- Covers the lower part of a robot's long side, between and above two wheels, and hides the sensor between them. It rides on a module that moves 25 mm up and down.
- Datum: u from the side's centreline, v above the rail, w outward from the module's plate.
- Wheels: 160 mm diameter, axles at u ±204, v 80.
- Eight M4 standoffs end at w 35: v 263 at u 0, ±97, ±120, ±245; and (0, 45).
- Neighbours: panel from v 276 up; fixed posts from u ±304 outward; uprights behind, reaching w 25.
- Passing robots limit everything, screw heads included, to w 42. Rail lips are 10 mm high.
- Knocks in daily use; UL 94 V-0.
- 2,000 a year.

A shell 600 mm wide and only 10 mm deep, at 2,000 a year, suits vacuum forming. I use 2 mm ABS of a V-0 grade, which takes knocks.

The shape is a band over both wheels with a tongue 224 mm wide between them. Beside the tongue the arches are struck from the axles at 92 mm radius, which leaves 12 mm to the tyres; beyond the axles the edge runs straight outward. The tongue ends at v 22, above the lips. The band's top at v 274 leaves 2 mm to the panel.

The face lies at w 37, so its inside rests on the standoffs. The rim turns back to w 27, which stiffens the sheet and still clears the uprights by 2 mm. The sides have 3° of draft for release, and the front edge has a 5 mm radius, so that the sheet doesn't thin sharply there.

The eight screw holes are 5.5 mm for M4, as a formed part varies. Shallow 10 mm spot faces give the heads a level seat.

CAD program (CadQuery, mm):

```python
"""Long fairing."""

import cadquery as cq

CLEAR = {3: 3.4, 4: 4.5, 5: 5.5, 6: 6.6, 8: 9}  # clearance holes
PLATE_V0 = 22
COVER_W, COVER_T, COVER_DRAFT = 37, 2, 3
ARCH_R, TONGUE_R = 92, 16
LONG_FAIRING = dict(width=600, top=274, corner=18, depth=10, edge=5)
LONG_FAIRING_SCREWS = [(u, 263) for u in (-245, -120, -97, 0, 97, 120, 245)] + [(0, 45)]
TONGUE_SLOT_AT, TONGUE_SLOT = (-95, 35), (12, 5)
SPOT_D, SPOT_DEEP = 10, 0.3  # spot faces under the screws, as the formed wall varies
WHEEL_D = 160
AXLE_V = WHEEL_D / 2
LONG_AXLE_U = 204


def fairing_outline(width, top, corner, axle_u, inset):
    """A band over both wheels, with a tongue between them."""
    a, tongue, arch = width / 2 - inset, axle_u - ARCH_R - inset, AXLE_V + ARCH_R + inset
    half = [(tongue, PLATE_V0 + inset), (tongue, arch), (a, arch), (a, top - inset)]
    outline = cq.Sketch().polygon([*half, *[(-u, v) for u, v in half[::-1]], half[0]])
    for (u, v), radius in zip(half, (TONGUE_R - inset, ARCH_R + inset, corner - inset, corner - inset)):
        right = cq.selectors.NearestToPointSelector((u, v, 0))
        left = cq.selectors.NearestToPointSelector((-u, v, 0))
        outline = outline.reset().vertices(right + left).fillet(radius)
    return outline.reset()


def dish(outline, depth, edge, inset):
    """The solid under a formed cover: its outside, or with inset its inside."""
    return (
        cq.Workplane("XY", origin=(0, 0, COVER_W - depth))
        .placeSketch(outline)
        .extrude(depth - inset, taper=COVER_DRAFT)
        .faces(">Z")
        .edges()
        .fillet(edge - inset)
    )


def long_fairing_body(inset):
    f = LONG_FAIRING
    return dish(fairing_outline(f["width"], f["top"], f["corner"], LONG_AXLE_U, inset), f["depth"], f["edge"], inset)


fairing = (
    long_fairing_body(0)
    .cut(long_fairing_body(COVER_T))
    .copyWorkplane(cq.Workplane("XY", origin=(0, 0, COVER_W)))
    .pushPoints(LONG_FAIRING_SCREWS)
    .circle((CLEAR[4] + 1) / 2)
    .cutBlind(-COVER_T)
    .pushPoints(LONG_FAIRING_SCREWS)
    .circle(SPOT_D / 2)
    .cutBlind(-SPOT_DEEP)
    .pushPoints([TONGUE_SLOT_AT])
    .slot2D(*TONGUE_SLOT, angle=90)
    .cutBlind(-COVER_T)
)

result = fairing
```
